Design the plug that closes the rear of a small air cylinder and stops its piston. Zero is the inner face, where the piston's bumper lands; depths run outward.

- Barrel: 10 mm bore, opening through a cone of 30° to the axis, from 2.66 to 3.5, into an 11 mm mouth.
- A circlip holds the plug; its near face is at 4.5. The plug must move in slightly while the circlip is being set.
- Seal: O-ring 8 x 1, in the 10 mm bore.
- The rod's end, 4.5 mm across, comes 1.0 mm past zero. A 5.6 mm hub around it stops 0.2 mm short. Both go 0.43 mm further in a hard stop.
- Loads: 10.5 bar proof pressure and repeated blows of 250 N.
- Moist air, -10 to 60 °C.

We need 60,000 a year.

Everything here is round and small, so it is turned from brass C360 bar, faced in a second chucking and nickel plated against moist air.

A 9.9 mm spigot enters the barrel and a 10.9 mm flange fills the mouth. Between them a cone matches the barrel's, but sits back far enough to let the plug move in at least 0.15 mm while the circlip is set. Pressure and blows then hold it out against the circlip.

The O-ring's groove has an 8.4 mm root, which leaves 0.8 mm for the 1 mm cord: 20% squeeze. It is 1.3 mm wide and starts 0.6 mm from the inner face, well inside the straight bore.

A pocket 6 mm across and 2.6 mm deep takes the rod's end. In a hard stop the rod reaches 1.43 mm, so 1.17 mm is left. The 5.6 mm hub enters too, with 0.2 mm around it, and the pocket's chamfered rim leads it in. Behind the pocket 1.9 mm of brass remains.

The part in CadQuery (millimetres):

```python
"""Head cover."""

import math
import cadquery as cq

BORE = 10
STROKE = 20
OVERTRAVEL = 0.5  # the middle of the stroke's tolerance, +1/0
BODY_L = 36 + STROKE
SINK = 0.2  # chamfer at the mouth of a thread or pocket
FRONT_WALL = 15
MOUTH_D, MOUTH_Z = 11, BODY_L - 3.5  # its cone leads the seals in and stops the cover
LEAD_IN, LEAD_ANGLE, SEAL_LEAD_ANGLE, BREAK = 0.3, 30, 20, 0.1  # lead-in chamfers and broken edges
HALF_L = 5.25
BUMPER_T = 1.5
COVER_L, COVER_PLAY = 4.5, 0.1  # length from the inner face to the circlip, and play on diameter in the bore and the mouth
COVER_FLOAT = 0.15  # it can be pushed this much further in while the snap ring is set
COVER_GROOVE_AT, COVER_GROOVE_W, COVER_ROOT = 0.6, 1.3, 8.4
POCKET_D, POCKET_DEPTH = 6, 2.6  # clears the rod's end
TRAVEL = STROKE + OVERTRAVEL
BUMPER_END = HALF_L + BUMPER_T
PISTON_Z = FRONT_WALL + BUMPER_END
COVER_Z = PISTON_Z + TRAVEL + BUMPER_END
LEAD_SLOPE = math.tan(math.radians(LEAD_ANGLE))
CONE_L = (MOUTH_D - BORE) / 2 / LEAD_SLOPE
SEAL_LEAD_IN = LEAD_IN * math.tan(math.radians(SEAL_LEAD_ANGLE))


def half_section(points):
    """A closed profile in the XZ plane from (diameter, z) corners, to be revolved about Z."""
    return cq.Workplane("XZ").polyline([(d / 2, z) for d, z in points]).close()


def cover_outline():
    """(diameter, z) from the inner face: spigot, cone and flange."""
    spigot, flange, cone_end = BORE - COVER_PLAY, MOUTH_D - COVER_PLAY, MOUTH_Z - COVER_Z + COVER_FLOAT
    return [
        (spigot - 2 * SEAL_LEAD_IN, 0), (spigot, LEAD_IN), (spigot, cone_end - CONE_L), (flange, cone_end),
        (flange, COVER_L - BREAK), (flange - 2 * BREAK, COVER_L),
    ]


groove = (
    cq.Workplane("XY")
    .workplane(offset=COVER_GROOVE_AT)
    .circle(BORE)
    .circle(COVER_ROOT / 2)
    .extrude(COVER_GROOVE_W)
)
pocket = cq.Workplane("XY").circle(POCKET_D / 2).extrude(POCKET_DEPTH)

cover = (
    half_section([(0, 0), *cover_outline(), (0, COVER_L)])
    .revolve(360, (0, 0, 0), (0, 1, 0))
    .cut(groove)
    .cut(pocket)
    .faces("<Z")
    .edges(cq.selectors.RadiusNthSelector(0))
    .chamfer(SINK)
)

result = cover
```
